This is the fixed core of a drone's outrunner motor; heights run up from its mounting face, where four M3 screws come from below on a 36 mm circle. It holds two ball bearings for an 8 mm shaft, one 19 × 6 mm from height 1.5 to 7.5 and one 16 × 5 mm from 12 to 17, and a stator with a 24 mm bore, 10 mm high, from 7.5 up, while a magnet ring 66 mm across spins round it from 4.5 mm up. The rotor lifts with up to 50 N and the stator twists with 1.8 N m, cooling air and three 2 mm leads must pass through 25 mm from the axis, and 18,000 are needed a year.

Bearings and stator must share one axis, so all their seats are turned on a single piece of 6061-T6.

Both bearings go in from below. The smaller one passes through the larger one's seat and stops under a lip at 17 mm; the larger stops at a shoulder at 7.5 mm. The rotor's 50 N pulls upward, so it presses the lower bearing onto solid metal. The seats are 0.024 mm wide of the bearings, for retaining compound.

The stator sits on a 23.96 mm spigot above a 27 mm shoulder and is bonded. Its 1.8 N m loads the bond by 1,800 / (π × 24 × 10 × 12) = 0.2 MPa.

The flange is 66 mm across and 3.5 mm thick, which leaves 1 mm under the spinning ring. It has the four M3 threads and eight openings: four of 8 mm for air, one of which also passes the leads, and four of 12 mm between them to save weight.

The model, in build123d:

```python
"""Motor base."""

import math
from functools import cache
from build123d import *

BOND = 0.012                   # room a side for retaining compound
UP = (0, 0, 1)
MOTOR_D = 66
MOTOR_SCREW_R = 18
LEAD_R = 25
STATOR_BORE = 24
STATOR_Z = 7.5
STATOR_H = 10


def polar(r, angle):
    return r * math.cos(math.radians(angle)), r * math.sin(math.radians(angle))


def outline(points, corner=None):
    """A closed sketch. A point's third entry breaks its corner: "R2" rounds it, "C0.5" chamfers it."""
    if sum(a[0] * b[1] - a[1] * b[0] for a, b in zip(points, points[1:] + points[:1])) < 0:
        points = points[::-1]
    runs = []
    for before, here, after in zip(points[-1:] + points, points, points[1:] + points[:1]):
        p, how = Vector(*here[:2]), here[2] if len(here) > 2 else corner
        u, v = (Vector(*before[:2]) - p).normalized(), (Vector(*after[:2]) - p).normalized()
        size, half = float(how[1:]) if how else 0, math.radians(u.get_angle(v)) / 2
        if not size:
            runs.append([p])
        elif how[0] == "C":
            runs.append([p + u * size, p + v * size])
        else:
            runs.append([p + u * (size / math.tan(half)), p + (u + v).normalized() * (size / math.sin(half) - size), p + v * (size / math.tan(half))])
    edges = []
    for run, following in zip(runs, runs[1:] + runs[:1]):
        if len(run) > 1:
            edges.append(Edge.make_line(*run) if len(run) == 2 else Edge.make_three_point_arc(*run))
        if (following[0] - run[-1]).length > 1e-6:
            edges.append(Edge.make_line(run[-1], following[0]))
    return Face(Wire(edges))


def spun(profile, on=Plane.XY):
    """A profile of (radius, height) revolved about the plane's normal."""
    return on.location * Solid.revolve(Plane.XZ.location * outline(profile), 360, Axis.Z)


def turn(profile, on=Plane.XY, mode=Mode.ADD):
    add(spun(profile, on), mode=mode)


def hole(at, along, d, depth, ream=False, sink=0):
    return {"at": at, "along": along, "d": d, "depth": depth, "ream": ream, "sink": sink}


PITCH = {2: 0.4, 2.5: 0.45, 3: 0.5, 4: 0.7, 5: 0.8, 6: 1}


def tapped(at, along, m, depth):
    return {"at": at, "along": along, "d": m - PITCH[m], "depth": depth + 4 * PITCH[m], "tap": m, "tap_depth": depth}


def drill(holes):
    """Drilled, reamed, countersunk and tapped holes, each with its 118 degree point."""
    cutters = []
    for h in holes:
        r, thread, length = h["d"] / 2, h.get("tap", 0) / 2, h.get("tap_depth", 0)
        sink = h.get("sink", 0) / 2
        mouth = [(thread, -0.5), (thread, length), (r, length)] if thread else [(sink + 0.5, -0.5), (r, sink - r)] if sink else [(r, -0.5)]
        cutters.append(spun([(0, -0.5), *mouth, (r, h["depth"]), (0, h["depth"] + 0.6 * r)], Plane(h["at"], z_dir=h["along"])))
    add(cutters, mode=Mode.SUBTRACT)


def turning(profile, holes=()):
    with BuildPart() as part:
        turn(profile)
        if holes:
            drill(holes)
    return part.part


MOTOR_SCREWS = [polar(MOTOR_SCREW_R, 90 * k) for k in range(4)]
MOTOR_VENTS = [polar(LEAD_R, a) for a in (0, 90, 180, 270)]
STATOR_TOP = STATOR_Z + STATOR_H
MOTOR_BASE_PROFILE = [
    (9.5 + BOND, 0, "C0.4"), (MOTOR_D / 2, 0, "C0.4"), (MOTOR_D / 2, 3.5, "C0.4"), (13.5, 3.5, "R0.5"), (13.5, STATOR_Z), (STATOR_BORE / 2 - 0.02, STATOR_Z),
    (STATOR_BORE / 2 - 0.02, STATOR_TOP + 0.5, "C0.5"), (7, STATOR_TOP + 0.5), (7, 17), (8 + BOND, 17), (8 + BOND, 7.5, "C0.3"), (9.5 + BOND, 7.5)]
MOTOR_BASE_HOLES = [*[tapped((x, y, 0), UP, 3, 4.5) for x, y in MOTOR_SCREWS], *[hole((x, y, 0), UP, 8, 4) for x, y in MOTOR_VENTS],
                    *[hole((*polar(LEAD_R - 1, 45 + 90 * k), 0), UP, 12, 4) for k in range(4)]]


@cache
def make_motor_base():
    return turning(MOTOR_BASE_PROFILE, MOTOR_BASE_HOLES)


result = make_motor_base()
```
